A tapping head comes with an exchangeable collet for tap shanks of 2.5 to 4.5 mm, and this part holds its eight steel blades together and springs them open after a nut's cone has pushed them inward by 1 mm. The blades are 0.6 mm thick and stand 45 degrees apart; measured from their front ends they are 8.5 mm long, with inner edges at 2.25 mm radius when open, outer edges rising from 4.33 to 6.76 mm radius, and a 1 mm hole through each at 4.7 mm radius, 6.3 mm back. Only the blades may touch the shank, the cone and the flat jaw face behind them; expect cutting oil, fine chips and 1,500 collets a year.

The body must give each time the collet closes and push the blades back afterwards, in cutting oil. Nitrile rubber does both, and moulding it round the blades places all eight at once.

The blades stand out of the rubber inside and outside, so they divide it into eight sectors. Rubber running through the blades' holes ties these together.

The bore is 7.2 mm. There the gap between blades is 2.2 mm and shrinks by 0.8 mm on closing, a squeeze of 35%. A bore of 4.5 mm would leave a gap of 1.2 mm and squeeze it by 67%. The larger bore also gives the rubber room to bulge without reaching the shank.

Outside, the rubber follows the blades' taper but lies 0.35 mm inside their edges, and it ends 0.35 mm short of their back ends, so cone and jaw meet steel only. It starts 2 mm behind the front, because at the very tip its wall would be under 0.4 mm.

CAD program (FreeCAD, mm):

```python
"""Small collet rubber."""

import math
import FreeCAD as App
import Part
from FreeCAD import Vector

NUT_MOUTH = 7.2
CONE_FROM = 0.7
CONE_ANGLE = 16
CONE = math.tan(math.radians(CONE_ANGLE))
SHANK = 6.5
SMALL_SHANK = 4.5
BLADES = 8
BLADE_T = 0.6
COLLET_L = 8.5
COLLET_AT = 3.3
BLADE_R = NUT_MOUTH / 2 + CONE * (COLLET_AT - CONE_FROM) - 0.02
BLADE_CORNER, TIE_D, TIE_AT, RUBBER_SUNK, RUBBER_FROM = 0.3, 1, (4.7, 6.3), 0.35, 2


def blade_corners(shank):
    return [(shank / 2, 0), (BLADE_R, 0), (BLADE_R + CONE * COLLET_L, COLLET_L), (shank / 2, COLLET_L)]


def make_collet_blade(shank=SHANK):
    points = [Vector(x, -BLADE_T / 2, z) for x, z in blade_corners(shank)]
    flat = Part.Face(Part.makePolygon(points + points[:1]))
    blade = flat.extrude(Vector(0, BLADE_T, 0))
    corners = [e for e in blade.Edges if abs(e.BoundBox.YLength - BLADE_T) < 0.01]
    blade = blade.makeFillet(BLADE_CORNER, corners)
    tie = Part.makeCylinder(TIE_D / 2, BLADE_T, Vector(TIE_AT[0], -BLADE_T / 2, TIE_AT[1]), Vector(0, 1, 0))
    return blade.cut(tie)  # the rubber runs through


shank = SMALL_SHANK

ends = (RUBBER_FROM, COLLET_L - RUBBER_SUNK)
length = ends[1] - ends[0]
blade = make_collet_blade(shank)
blades = [blade.rotated(Vector(0, 0, 0), Vector(0, 0, 1), 360 * i / BLADES) for i in range(BLADES)]

r1, r2 = [BLADE_R + CONE * z - RUBBER_SUNK for z in ends]
rubber = Part.makeCone(r1, r2, length, Vector(0, 0, RUBBER_FROM))
rubber = rubber.cut(Part.makeCylinder(SHANK / 2 + RUBBER_SUNK, length, Vector(0, 0, RUBBER_FROM)))
rubber = rubber.cut(blades)

result = rubber
Part.show(result)
```
